An outdoor 500 V DC box needs a hinged lid, 20,000 a year, that seals against water jets (IP65) from −25 to 40 °C. In mm from the middle of its seat (x right, y up, z outward), a 1.8 wide tongue on the base follows a 157 × 207 line up to z 2.3 and must squeeze a 4.5 wide, 4 high foam cord by 35 %, while pads on the base stop the lid at x ±82.5 and y ±107.5. It hinges at x −87.5, z −4.2 between base lugs about 24.5 apart, centred at y ±60.5, and carries two 26 wide latches on pins at x 88, z 6.5, y ±58.5; all pins are 3 mm, ridged to 3.2 at mid-length, and the latches grip theirs; a 5 mm padlock shackle passes at x 88, y 0, and a switch handle inside reaches z 14.2.

The seal sets the lid's rim. A groove 4.9 mm deep puts the face of the 4 mm cord at z 0.9, so the tongue sinks 1.4 mm into it, or 35 %. The groove is about 4 mm wide and narrows inwards. It grips the 4.5 mm cord without glue.

The lid is injection-moulded in flame-retardant, UV-stabilised PC, with 3 mm walls and 1° draft.

Two 24 mm knuckles reach back to the hinge axis. Their bores are 3.0 mm, so the pins' ridges bite and each pin turns with the lid. The latch lugs are bored 3.2 mm instead, because there the pin must turn freely. These lugs are cored out from the front, so they form no thick lumps that would sink.

The front wall's inner face is at z 27, about 13 mm above the switch handle. A 3 mm tab with a 5.5 mm hole takes the padlock.

The model, in CadQuery:

```python
"""Lid."""

import cadquery as cq

WIDTH, HEIGHT, CORNER = 170, 220, 10
LID_DEPTH = 30
WALL = 3
DRAFT = 1
SEAL = (157, 207, 5.5)  # centre line of tongue, groove and gasket
GROOVE_W, GROOVE = 4, 4.9  # its walls grip the cord, depth
LID_FLANGE = 7.5
TAB_X, TAB_R, TAB_T, PADLOCK = 87.5, 7.5, 3, 5.5
HINGES_Y, LATCHES_Y = (60.5, -60.5), (58.5, -58.5)
HINGE, LATCH = (-87.5, -4.2), (88, 6.5)  # pin axes (x, z)
KNUCKLE_L, LATCH_L, LUG, PLAY = 24, 26, 8, 0.2
LEDGE = 83
PIN_D = 3


def seal_line(out, z=0):
    """The outline that runs so far outside the middle of the seal."""
    w, h, r = SEAL
    return cq.Workplane("XY", origin=(0, 0, z)).rect(w - 2 * r, h - 2 * r).offset2D(r + out)


def lock_tab():
    return (
        cq.Workplane("XY")
        .polyline([(WIDTH / 2 - 2, -13), (WIDTH / 2 - 0.2, -13), (TAB_X - 1, -8.6), (TAB_X + 1, -7.2),
                   (TAB_X + 1, 7.2), (TAB_X - 1, 8.6), (WIDTH / 2 - 0.2, 13), (WIDTH / 2 - 2, 13)])
        .close()
        .extrude(TAB_T)
        .moveTo(TAB_X, 0)
        .circle(TAB_R)
        .extrude(TAB_T)
        .moveTo(TAB_X + 0.5, 0)
        .circle(PADLOCK / 2)
        .cutThruAll()
    )


def flange():
    """Outline of the flange, set back at the latches."""
    return (
        cq.Sketch()
        .rect(WIDTH, HEIGHT)
        .vertices()
        .fillet(CORNER)
        .reset()
        .push([(LEDGE + 10, y) for y in LATCHES_Y])
        .rect(20, LATCH_L + 2 * PLAY, mode="s")
        .reset()
    )


(hx, hz), (lx, lz) = HINGE, LATCH
lugs = [y + s * (LATCH_L / 2 + PLAY + LUG / 2) for y in LATCHES_Y for s in (1, -1)]

body = (
    cq.Workplane("XY")
    .placeSketch(flange())
    .extrude(LID_FLANGE, taper=DRAFT)
    .union(seal_line(WALL - 3.5).extrude(LID_DEPTH, taper=DRAFT))
    .edges(">Z")
    .fillet(3.5)
    .union(lock_tab())
    .cut(seal_line(GROOVE_W / 2).extrude(GROOVE, taper=DRAFT))
    .union(seal_line(-GROOVE_W / 2, GROOVE).extrude(-GROOVE, taper=DRAFT))
)

cavity = seal_line(-3.5).extrude(LID_DEPTH - WALL, taper=DRAFT).edges(">Z").fillet(1)
body = body.cut(cavity)

body = body.union(
    cq.Workplane("XY")
    .pushPoints([(lx - 1, y) for y in lugs])
    .rect(10 - 2 * 0.6, LUG - 2 * 0.6)
    .offset2D(0.6)
    .extrude(lz + 5, taper=DRAFT)
)
body = body.cut(
    cq.Workplane("XY", origin=(0, 0, lz + 5))
    .pushPoints([(lx - 0.5, y) for y in lugs])
    .rect(5.6, 2.8)
    .extrude(2.5 - (lz + 5), taper=DRAFT)
)  # cored

for y in HINGES_Y:
    knuckle = (
        cq.Workplane("XZ", origin=(0, y + KNUCKLE_L / 2, 0))
        .polyline([(hx, hz), (hx + 4.3, hz), (-83, 0.5), (-WIDTH / 2 + 0.3, 4), (hx - 2, hz + 3.4)])
        .close()
        .extrude(KNUCKLE_L)
        .moveTo(hx, hz)
        .circle(8.6 / 2)
        .extrude(KNUCKLE_L)
    )
    body = body.union(knuckle)

for (x, z), d in ((HINGE, PIN_D), (LATCH, PIN_D + PLAY)):
    body = body.cut(cq.Workplane("XZ").moveTo(x, z).circle(d / 2).extrude(HEIGHT / 2, both=True))

result = body
```
